A drive's pinion is set against its rack by sliding the drive's mounting plate, and a fitter needs something to push that plate finely and hold it while he tightens it. The sliding plate is 12 mm thick and lies on a larger steel plate. That larger plate has two M6 threads 40 mm apart, on a line parallel to the sliding edge and 13.5 mm from it. The adjuster has to lift a drive of up to 30 kg; once set, the plate's own four screws take the tooth forces. The yearly need is 120 pieces.

This is a fixed nut for a push screw. A piece of S235 flat bar, 60 by 19.05 by 15.9 mm, does it with one saw cut at each end and three holes.

Two 6.6 mm holes, 40 mm apart, take the M6 screws. Between them an M8 thread runs through the 19 mm width, more than two diameters of engagement for a load of about 300 N. Its axis lies 7.9 mm above the base, so the whole screw tip meets the edge of the 12 mm plate.

The block's face stands 4 mm off that edge, which leaves the screw room to start. A nut on the outer side locks the setting. Some 12.7 mm of steel separates the M8 thread from each M6 hole.

The part in CadQuery (millimetres):

```python
"""Push block."""

import cadquery as cq

CLEAR = {5: 5.5, 6: 6.6, 8: 9, 10: 11, 12: 13.5, 16: 17.5, 20: 22}
PUSH_L = 60
PUSH_W = 19.05
PUSH_H = 15.875
PUSH_HOLES = 20

PUSH_SCREWS = [(-PUSH_HOLES, 0), (PUSH_HOLES, 0)]

result = (
    cq.Workplane("XY")
    .box(PUSH_L, PUSH_W, PUSH_H, centered=(True, True, False))
    .faces(">Z")
    .workplane(centerOption="CenterOfMass")
    .pushPoints(PUSH_SCREWS)
    .hole(CLEAR[6])
    .faces("<Y")
    .workplane(centerOption="CenterOfMass")
    .hole(8)
)
```
